A toothed belt lifts the carriage of a wafer robot. This part hangs from the carriage's yoke and backs the belt where a clamp grips it.
- Datum: x 0 is the belt's smooth back (teeth toward +x), y 0 its middle, z 0 the yoke's underside, mm.
- Yoke: seat from x −13.55 to −3.55, M3 clearance holes at x −8.55, y 0 and −8.
- Clamp: 24 wide from z −37 to −17, with 10 wide ends reaching z −42 and −12. Its M3 screws sit at y ±8, z −22 and −32. The belt needs backing over this whole shape.
- Pulleys: axes at x 10.45, flanges 23 across with 12 between them. At the ends of the stroke their axes stand at z −53 and z −2.
- Drum: radius 66 about x −67.55, y 44, fixed to the same carriage.
- Load: 134 N up or down at x 0.75.
- Life in an ISO class 3 room; 100 a year.

The post must back the belt closely, yet pass the upper pulley at the top of the stroke. Its clamping part therefore reaches the belt, while the neck above is set back 3.55 mm. The pulley's flange comes to x −1.05, so 2.5 mm stays free.

Two lugs, 10 mm wide and 5 mm long, carry the backing on above and below the clamp's body.

The post is milled from 6061-T6 aluminium, tumbled and anodised. A downward pull of 134 N acts 14.3 mm from the far edge of the seat, and the two M3 screws stand 5 mm from that edge. Together they hold 134 × 14.3 / 5 = 383 N, most of it on the screw in line with the belt, with 6 mm of thread in the post.

One rear corner would cut into the drum, so the back is hollowed to a radius of 66.5 mm, which leaves 0.5 mm. The clamp's four threads go right through.

The model, in CadQuery:

```python
"""Belt post. Here z 0 is the lower edge of the clamp's 24 wide body, 37 mm below the yoke's underside; x and y are as in the brief."""

import math
import cadquery as cq

PITCH = {2: 0.4, 3: 0.5, 4: 0.7, 5: 0.8, 8: 1.25}
YOKE_Z = 244
YOKE_T = 10
YOKE_RIGHT = 64
DRIVE_X = 78
BELT_Y = -44
XL_PITCH = 5.08
XL_TEETH = 12
XL_CORD = 0.25
XL_W = 9.5
XL_T = 1
BELT_POST_SPAN = 8
BELT_POST_SUNK = 4
CLAMP_ACROSS = 16
CLAMP_ALONG = 10
BELT_POST_X = 54
CLAMP_W = 24
CLAMP_H = 20
CLAMP_Z = 207
BELT_ROOM = 0.5
CLAMP_LUG_L, CLAMP_LUG_W = 5, XL_W + BELT_ROOM  # at both ends of clamp and belt post; they pass between the pulleys' flanges
XL_R = XL_PITCH * XL_TEETH / math.tau - XL_CORD
BELT_BACK = round(DRIVE_X - XL_R - XL_T, 2)
DRUM_D = 132
SCREW_M, SCREW_LENGTH = 3, 12


def block(xs, ys, zs):
    return cq.Workplane("XY").box(
        xs[1] - xs[0], ys[1] - ys[0], zs[1] - zs[0], centered=False
    ).translate((xs[0], ys[0], zs[0]))


def about(width, middle=0):
    return middle - width / 2, middle + width / 2


def thread(m, reach):
    """A blind tapped hole for a screw that goes in by reach."""
    depth = math.ceil(2 * (reach + 1.5 * PITCH[m])) / 2
    d = m - PITCH[m]
    drilled = depth + 2 * PITCH[m]
    return (
        cq.Workplane("XZ")
        .polyline([
            (0, 0),
            (m / 2, 0),
            (m / 2, -depth),
            (d / 2, -depth),
            (d / 2, -drilled),
            (0, -drilled - 0.3 * d),
        ])
        .close()
        .revolve(360, (0, 0), (0, 1))
    )


height, back, neck = YOKE_Z - CLAMP_Z, BELT_POST_X - BELT_BACK, YOKE_RIGHT - BELT_BACK

part = (
    block((back, 0), about(CLAMP_W), (0, height))
    .cut(block((neck, 0), about(CLAMP_W), (CLAMP_H, height)))  # passes the idler
    .union(block((back, 0), about(CLAMP_LUG_W), (-CLAMP_LUG_L, CLAMP_H + CLAMP_LUG_L)))
)

# inner corners between the upper lug and the neck
part = (
    part.edges("|Z")
    .edges(cq.selectors.BoxSelector(
        (neck - 0.1, -CLAMP_LUG_W / 2 - 0.1, CLAMP_H),
        (neck + 0.1, CLAMP_LUG_W / 2 + 0.1, CLAMP_H + CLAMP_LUG_L),
    ))
    .fillet(3.2)
)

drum = (
    cq.Workplane("XY", origin=(-BELT_BACK, -BELT_Y, 0))
    .circle((DRUM_D + 1) / 2)
    .extrude(height)
)
clamp_holes = (
    cq.Workplane("YZ", origin=(0, 0, CLAMP_H / 2))
    .rarray(CLAMP_ACROSS, CLAMP_ALONG, 2, 2)
    .circle(SCREW_M / 2)
    .extrude(back)
)
part = part.cut(drum).cut(clamp_holes)

post_hole = thread(SCREW_M, SCREW_LENGTH - (YOKE_T - BELT_POST_SUNK))
for y in about(BELT_POST_SPAN, -BELT_POST_SPAN / 2):
    part = part.cut(post_hole.translate(((back + neck) / 2, y, height)))

result = part
```
